The top deck of a six-rotor farm drone's frame lies 31.75 mm above a lower plate, inside a canopy of 181.7 mm inner radius. From the centre (x right, y forward) it meets:
M4 pillars at (±72, 0), (±155, 0) and (0, ±160); M5 arm pivots at radius 115 and self-clinching spring plungers for 8.5 mm holes at radius 139, both at 60, 120, 240 and 300°; four M3 leg screws on a 17 mm square about each (±126, ±80); pairs of panel tabs, 12 × 1.21 mm and 40 apart, at radius 167.6 and 30, 150, 210 and 330°; self-clinching M3 spacers at (±46, ±75); a battery socket, 34 × 17 mm with M3 screws 44 apart, at (0, 132); and a lamp lead's 7 mm grommet at (-148, -32). A 100 × 92 mm board centred below must stay reachable, and leads pass upward. A hard landing puts 3.2 kN into a leg screw. It works outdoors; 150 a year.

Everything this deck meets is a hole or a slot in one plane, so it is a flat laser-cut plate. Spacers and plungers clinch into it, which needs a metal that flows, and 6061-T6 also carries the screws.

The sheet is 1.21 mm thick. Under a 5.5 mm screw head round a 3.4 mm hole, 3.2 kN bears on 14.7 mm², or 218 MPa against a yield of 275. The plungers' holes are drilled and reamed afterwards in a jig that stands on the pivot holes, because they decide where each arm locks.

The outline has twelve sides. Its corners lie within 179 mm of the centre and so clear the canopy. A 106 × 98 opening leaves 3 mm all round the board beneath, and merges with a longer one of 74 × 170. Nine round windows, 28 to 46 mm across, save mass and let leads through. Tab slots have 0.2 mm of play across the tab's thickness and 0.4 mm along its width. Black anodising protects the plate from the wet.

The model, in CadQuery:

```python
"""Upper plate."""

import math
import cadquery as cq

M3_CLEAR = 3.4
M4_CLEAR = 4.5
SPACER_D = 4.2
UPPER_T = 1.21
PLATE_FLAT, PLATE_FLAT_W, PLATE_CORNER = 175, 72, 10
CLOSURE_R = 167
CLOSURE_T = 1.21
CLOSURE_ANGLES = (30, 150, 210, 330)
TAB_W, TAB_PITCH, TAB_PLAY = 12, 40, 0.2
WINDOW_D, UPPER_WINDOW_AT, HATCH, HATCH_CORNER = 42, (84, 63), (74, 170), 18
END_WINDOW_AT, END_WINDOW_D, REAR_WINDOW_Y, REAR_WINDOW_D = (46, 141), 28, -124, 46
BOARD_HATCH, BOARD_HATCH_CORNER = (106, 98), 6  # the power board is reached through it
ROOT_R, ELBOW_R = 115, 415  # where the pivots stand
PIVOT_R = (ELBOW_R, ROOT_R, ROOT_R, ELBOW_R, ROOT_R, ROOT_R)
ROOT_ARMS = (1, 2, 4, 5)
PIVOT_HOLE = 5.2
LATCH_R = 24
LATCH_HOLE = 8.5
BEAM_ROOT_POSTS = (72, 155)
LEG_TOP_X = 126
LEG_Y = 80
SOCKET_SCREWS = (17, 17)
TRAY_SCREWS = (92, 150)
MAINS_Y = 132
MAINS_BOLTS = 44
MAINS_BODY = (34, 17, 16)
MAINS_PLAY = 0.2
LAMP_AT = (-148, -32)
LAMP_HOLE = 7


def polar(radius, angle, y=0):
    """The point at that radius along a ray, and y to its left."""
    c, s = math.cos(math.radians(angle)), math.sin(math.radians(angle))
    return (radius * c - y * s, radius * s + y * c)


def corners(x, y):
    return [(x, y), (-x, y), (-x, -y), (x, -y)]


def grid(size):
    return corners(size[0] / 2, size[1] / 2)


BEAM_POSTS = [(side * x, 0) for side in (1, -1) for x in BEAM_ROOT_POSTS]
FRAME_POSTS = BEAM_POSTS + [(0, 160), (0, -160)]
PIVOTS = [polar(r, 60 * k) for k, r in enumerate(PIVOT_R)]
DECK_LATCHES = [polar(ROOT_R + LATCH_R, 60 * k) for k in ROOT_ARMS]
SOCKET_HOLES = [(x + dx, y + dy) for x, y in corners(LEG_TOP_X, LEG_Y) for dx, dy in grid(SOCKET_SCREWS)]


def rounded_block(width, height, corner):
    return cq.Workplane("XY").rect(width, height).extrude(UPPER_T).edges("|Z").fillet(corner)


def mains_cutout():
    body = rounded_block(MAINS_BODY[0] + 2 * MAINS_PLAY, MAINS_BODY[1] + 2 * MAINS_PLAY, 3)
    bolts = (
        cq.Workplane("XY")
        .pushPoints([(-MAINS_BOLTS / 2, 0), (MAINS_BOLTS / 2, 0)])
        .circle(M3_CLEAR / 2)
        .extrude(UPPER_T)
    )
    return body.union(bolts)


def tab_slots(angle):
    return (
        cq.Workplane("XY")
        .pushPoints([(CLOSURE_R + CLOSURE_T / 2, side * TAB_PITCH / 2) for side in (1, -1)])
        .rect(CLOSURE_T + TAB_PLAY, TAB_W + 2 * TAB_PLAY)
        .extrude(UPPER_T)
        .rotate((0, 0, 0), (0, 0, 1), angle)
    )


plate = (
    cq.Workplane("XY")
    .polyline([polar(PLATE_FLAT, 30 + 60 * k, side * PLATE_FLAT_W / 2) for k in range(6) for side in (-1, 1)])
    .close()
    .extrude(UPPER_T)
    .edges("|Z")
    .fillet(PLATE_CORNER)
    .faces(">Z")
    .workplane(origin=(0, 0, 0))
    .pushPoints(FRAME_POSTS).hole(M4_CLEAR)
    .pushPoints([PIVOTS[k] for k in ROOT_ARMS]).hole(PIVOT_HOLE)
    .pushPoints(SOCKET_HOLES).hole(M3_CLEAR)
    .pushPoints(corners(*END_WINDOW_AT)).hole(END_WINDOW_D)
    .pushPoints([LAMP_AT]).hole(LAMP_HOLE)
    .pushPoints(grid(TRAY_SCREWS)).hole(SPACER_D)
    .pushPoints(corners(*UPPER_WINDOW_AT)).hole(WINDOW_D)
    .pushPoints([(0, REAR_WINDOW_Y)]).hole(REAR_WINDOW_D)
    .pushPoints(DECK_LATCHES).hole(LATCH_HOLE)
)

for angle in CLOSURE_ANGLES:
    plate = plate.cut(tab_slots(angle))

result = (
    plate
    .cut(rounded_block(*HATCH, HATCH_CORNER))
    .cut(rounded_block(*BOARD_HATCH, BOARD_HATCH_CORNER))
    .cut(mains_cutout().translate((0, MAINS_Y, 0)))
)
```
